Three large servo motors on a robot need forced cooling, each from an 80 × 80 × 25 mm fan with screws on 71.5 × 71.5. The job is to hold that fan and lead its air over the motor. The motor's body is an octagon, 176 mm across flats and 215 mm long. Its rear face has two M5 threads, 58 mm to each side of the axis and 52 mm above it, and a Ø136 brake stands out behind. Plugs occupy the underside. The motors swing with the arm's turret in a dusty hall, and the hood comes off for service. That makes 600 a year.

A folded channel over the top of the motor does it, cut by laser from 2 mm DC01 and bent four times: two long edges, a rear flange and a front tab.

The hood is 190 wide, so the sides pass the body with 5 mm to spare, and the roof at 134 above the axis leaves 44 mm for air. The fan sits outside on one flat side, 72 above the axis, where the octagon's slanting face gives its air somewhere to go. The front stays open except for the tab, and the air leaves there along the motor.

The rear flange takes the two M5 screws and is notched to Ø140 round the brake. Two screws at one end would let the hood nod, so the 60 mm tab comes down to half a millimetre above the body and props it. The fan screws into clinch nuts, as 2 mm of sheet is too thin for M4 threads.

The model, in FreeCAD:

```python
"""Fan hood. Its rear flange, whose outline is HOOD_FRONT, lies on the motor's rear face at z = 0."""

import math
import FreeCAD as App
import Part
from FreeCAD import Vector


def corners(across, along, about=(0, 0)):
    return [(about[0] + i * across / 2, about[1] + j * along / 2) for i, j in ((1, 1), (-1, 1), (-1, -1), (1, -1))]


CLEAR = {5: 5.5}
MAIN_MOTOR = dict(body=176)
HOOD_SCREWS = [(-58, 52), (58, 52)]
HOOD_WIDTH, HOOD_TOP, HOOD_SKIRT, HOOD_LENGTH, HOOD_SHEET, HOOD_BEND, HOOD_NOTCH = 190, 134, 26, 170, 2, 4, 140
HOOD_FRONT = [(HOOD_WIDTH / 2, HOOD_SKIRT), (HOOD_WIDTH / 2, HOOD_TOP - 18), (HOOD_WIDTH / 2 - HOOD_BEND - HOOD_SHEET, HOOD_TOP - 12), (HOOD_WIDTH / 2 - HOOD_BEND - HOOD_SHEET, HOOD_TOP - HOOD_BEND - HOOD_SHEET)]
HOOD_TAB, CLINCH_HOLE = (60, MAIN_MOTOR["body"] / 2 + 0.5), 5.4  # width and foot of the tab that props the hood on the motor
FAN_OPENING = 74
FAN_AT = (72, -75)
FAN_SCREWS = corners(71.5, 71.5)

bend, flat = HOOD_BEND + HOOD_SHEET, HOOD_WIDTH - 2 * (HOOD_BEND + HOOD_SHEET)


def rounded_block(inset, radius):
    """A block open to the skirt, inset from the hood's outside, with its two long top edges rounded."""
    width, top = HOOD_WIDTH - 2 * inset, HOOD_TOP - inset
    block = Part.makeBox(width, top - HOOD_SKIRT, HOOD_LENGTH - HOOD_BEND, Vector(-width / 2, HOOD_SKIRT, -HOOD_LENGTH))
    edges = [e for e in block.Edges if e.CenterOfMass.y > top - 0.01 and abs(e.CenterOfMass.x) > 1]
    return block.makeFillet(radius, edges)


def top_bend(z, side, width):
    """A quarter bend that turns the top sheet down at z, toward side."""
    def at(r, angle):
        a = math.radians(angle)
        return Vector(-width / 2, HOOD_TOP - bend + r * math.cos(a), z + side * r * math.sin(a))

    profile = Part.Wire([
        Part.Arc(at(bend, 0), at(bend, 45), at(bend, 90)).toShape(),
        Part.LineSegment(at(bend, 90), at(HOOD_BEND, 90)).toShape(),
        Part.Arc(at(HOOD_BEND, 90), at(HOOD_BEND, 45), at(HOOD_BEND, 0)).toShape(),
        Part.LineSegment(at(HOOD_BEND, 0), at(bend, 0)).toShape(),
    ])
    return Part.Face(profile).extrude(Vector(width, 0, 0))


# top and sides
skin = rounded_block(0, bend).cut(rounded_block(HOOD_SHEET, HOOD_BEND))

# tab
tab = Part.makeBox(HOOD_TAB[0], HOOD_TOP - bend - HOOD_TAB[1], HOOD_SHEET,
                   Vector(-HOOD_TAB[0] / 2, HOOD_TAB[1], -HOOD_LENGTH - bend))

# rear flange
outline = [Vector(side * x, y, 0) for side in (1, -1) for x, y in HOOD_FRONT[::side]]
flange = Part.Face(Part.makePolygon(outline + outline[:1])).extrude(Vector(0, 0, HOOD_SHEET))
flange = flange.cut(Part.makeCylinder(HOOD_NOTCH / 2, HOOD_SHEET))

hood = skin.multiFuse([
    top_bend(-HOOD_BEND, 1, flat),
    top_bend(-HOOD_LENGTH, -1, HOOD_TAB[0]),
    tab,
    flange,
]).removeSplitter()

# screw holes in the flange, fan opening and clinch holes in the side at -x
holes = [Part.makeCylinder(CLEAR[5] / 2, HOOD_SHEET, Vector(x, y, 0)) for x, y in HOOD_SCREWS]
fan_centre = Vector(-HOOD_WIDTH / 2, *FAN_AT)
holes.append(Part.makeCylinder(FAN_OPENING / 2, HOOD_SHEET, fan_centre, Vector(1, 0, 0)))
holes += [Part.makeCylinder(CLINCH_HOLE / 2, HOOD_SHEET, fan_centre + Vector(0, y, z), Vector(1, 0, 0)) for z, y in FAN_SCREWS]

result = hood.cut(holes).removeSplitter()
Part.show(result)
```
